- Second reduction of a servo, 4:1, up to 0.32 N m at stall and 658 rpm without load.
- Datum: the wheel's axis and lower face, z up.
- Driver: 12 teeth, module 0.3, 20°, shift +0.8, 9 mm away, z -0.4 to 1.9.
- A fixed post, 6 mm across, rises inside the wheel to z 3.97 and carries its axle and weight.
- Output: a 9-tooth pinion, module 0.4, shift +0.5, on the same axis. Its teeth are turned down to 4.01 mm from z 4.1 to 6.0, where a shoulder begins.
- On the driver's axis, a 7 mm pinion turns from z 1.9 and a 14.7 mm wheel from z 6.4.
- The round room is 15.2 mm across.
- Greased; 50,000 a year.

The post takes up the middle, and the output pinion starts above it. So the wheel becomes a drum: teeth at the foot, a hollow over the post and a roof that grips the pinion.

Four to one on 12 teeth gives 48. With a shift of -0.8 against the driver's, the tip circle is 14.52 mm and clears the room by 0.34 mm. The face is 1.5 mm, below the pinion that starts at 1.9.

The drum is 8.6 mm outside and 6.6 mm inside: 0.3 mm clear of the post, with a 1 mm wall. Its roof lies from 4 to 6 mm, so it rests on the post with 0.03 mm of play and stays under the wheel above. The roof's hole is broached to the pinion's teeth, which carry the 0.32 N m; the 0.01 mm press only centres. It is turned, broached and hobbed in 420 stainless, then hardened.

The part in CadQuery (millimetres):

```python
"""Second wheel. A wheel with a hollow drum, which stands over the fixed post and lifts its pinion to the wheel above."""

from math import acos, cos, pi, radians, sin, tan
import cadquery as cq

lead_in = 0.3


class Gear:
    def __init__(self, module, teeth, shift, topping=0, backlash=0.015):
        self.module = module
        self.teeth = teeth
        self.shift = shift
        self.topping = topping  # taken off the tip diameter
        self.backlash = backlash

    @property
    def tip_d(self):
        return round(self.module * (self.teeth + 2 + 2 * self.shift) - self.topping, 2)

    @property
    def core_d(self):
        """The stock drill that just clears the roots."""
        return round(self.module * (self.teeth - 2.5 + 2 * self.shift) + 0.15, 1)


wheel_2 = Gear(0.3, 48, -0.8)
pinion_2 = Gear(0.4, 9, 0.5, 0.06, 0.01)
pressure_angle = 20
tooth_chamfer = 0.15
bore_chamfer = 0.1
wheel_2_face = 1.5
wheel_2_bore = 4
drum_d, drum_bore, drum_h, drum_roof = 8.6, 6.6, 6, 2


def turned(points):
    """A turned piece, from the (diameter, z) points of its half section."""
    section = cq.Workplane("XZ").polyline([(d / 2, z) for d, z in points]).close()
    return section.revolve(360, (0, 0, 0), (0, 1, 0))


def tooth_gaps(gear, height):
    """The gaps of an involute gear that has a tooth on +x."""
    alpha, pitch_r = radians(pressure_angle), gear.module * gear.teeth / 2
    base_r, root_r = pitch_r * cos(alpha), pitch_r - gear.module * (1.25 - gear.shift)
    foot_r, outer_r = root_r + 0.1 * gear.module, gear.tip_d / 2 + 0.02 * gear.module
    gap = gear.module * (pi / 2 - 2 * gear.shift * tan(alpha)) + gear.backlash

    def flank(r, side):
        roll = acos(min(base_r / r, 1))
        angle = gap / (2 * pitch_r) + tan(roll) - roll - tan(alpha) + alpha
        return r * cos(angle), side * r * sin(angle)

    radii = [base_r + (outer_r - base_r) * (k / 5) ** 1.5 for k in range(6)]
    one = (
        cq.Workplane("XY")
        .moveTo(*flank(foot_r, 1))
        .lineTo(*flank(base_r, 1))
        .spline([flank(r, 1) for r in radii[1:]], includeCurrent=True)
        .lineTo(outer_r + gear.module, 0)
        .lineTo(*flank(outer_r, -1))
        .spline([flank(r, -1) for r in radii[-2::-1]], includeCurrent=True)
        .lineTo(*flank(foot_r, -1))
        .threePointArc((root_r, 0), flank(foot_r, 1))
        .close()
        .extrude(height)
        .val()
    )
    return (
        cq.Workplane("XY")
        .polarArray(0, 180 / gear.teeth, 360, gear.teeth)
        .eachpoint(lambda loc: one.moved(loc))
    )


def toothed_hole(pinion, d, height):
    """The broach for the hole of a wheel, which meshes all round with its pinion's stub."""
    stub = Gear(pinion.module, pinion.teeth, pinion.shift, pinion.topping, backlash=0)
    return cq.Workplane("XY").circle(d / 2).extrude(height).cut(tooth_gaps(stub, height))


def core_points(pinion, bore, z0, z1):
    """The hole that is drilled for the broach, countersunk past its teeth, from the top down."""
    mouth = bore + 2 * bore_chamfer
    return [(mouth, z1), (pinion.core_d, z1 - (mouth - pinion.core_d) / 2), (pinion.core_d, z0)]


roof, c = drum_h - drum_roof, tooth_chamfer
wheel = (
    turned([(drum_bore, roof), (drum_bore, lead_in), (drum_bore + 2 * lead_in, 0), (wheel_2.tip_d, 0), (wheel_2.tip_d, wheel_2_face),
            (drum_d, wheel_2_face), (drum_d, drum_h - 2 * c), (drum_d - 4 * c, drum_h), *core_points(pinion_2, wheel_2_bore, roof, drum_h)])
    .cut(toothed_hole(pinion_2, wheel_2_bore, drum_h))
    .cut(tooth_gaps(wheel_2, wheel_2_face))
)

result = wheel
```
